- The contact piece of a clamp jaw that holds up a steel exhaust pipe; it must not scratch the pipe, and it wears in the pipe's place.
- Datum: the jaw's pivot; x away from the pipe, z up.
- Pipe: 60 mm, centre at (-63, -69). Contact is wanted 50 degrees below the horizontal, on the jaw's side, so that the pipe is carried and not just squeezed.
- The pad sits between two steel plates 11 mm apart, with M5 screws through all three at (8, -100) and (-14, -101).
- Force on the pipe: 1.14 kN, held for minutes.
- Pipe diameter varies slightly. The pad is changed on site.
- 120 a year.

Acetal is softer than the pipe, slides cleanly and mills from 12 mm plate, faced down to the 11 mm gap.

A hollow face would fit only one diameter. This face is flat, 41 mm long before its corners are rounded, and slopes at 40 degrees, tangent to the pipe at the wanted point. A slightly different pipe just touches a little further along.

The cost is line contact. On a 30 mm radius, 1.14 kN over 11 mm flattens a band about 2.2 mm wide, with a mean pressure near 47 MPa. That is high for acetal, so slow denting is to be tested.

The contact lies outside the screws, with a lever of 26 mm. If clamping friction relaxes, the nearer screw carries about 1.8 kN, or 33 MPa on 5 x 11 mm of plastic. The body runs back to x = 16 to enclose both screws. Two screws free it for a change.

The part in CadQuery (millimetres):

```python
"""Jaw pad, drawn lying down: the origin is on the jaw's pivot axis, the brief's z is y here, and the thickness runs from z = 0 to 11."""

from math import cos, radians, sin
import cadquery as cq

PIPE_D = 60
PIPE_Z = -69
JAW_X = 63
JAW_GAP = 11
PAD_ANGLE = 50
PAD_SCREWS = [(8, -100), (-14, -101)]
CLEARANCE = {3: 3.4, 4: 4.5, 5: 5.5, 6: 6.6, 8: 9, 10: 11, 12: 13.5}


def polar(radius, angle, about=(0, 0)):
    return about[0] + radius * cos(radians(angle)), about[1] + radius * sin(radians(angle))


def plate(corners, thickness, diameter, points):
    """A flat plate on z = 0 through corners (u, v, radius), with holes of one diameter."""
    part = cq.Workplane("XY").polyline([(u, v) for u, v, _ in corners]).close().extrude(thickness)
    for u, v, radius in corners:
        part = part.edges(cq.selectors.NearestToPointSelector((u, v, thickness / 2))).fillet(radius)
    return part.faces(">Z").workplane(origin=(0, 0, 0)).pushPoints(points).hole(diameter)


touch = polar(PIPE_D / 2, -PAD_ANGLE, (-JAW_X, PIPE_Z))

result = plate([(*polar(-7, 90 - PAD_ANGLE, touch), 2), (-28, -110, 3), (16, -110, 6), (16, -70, 3), (*polar(34, 90 - PAD_ANGLE, touch), 3)],
               JAW_GAP, CLEARANCE[5], PAD_SCREWS)
```
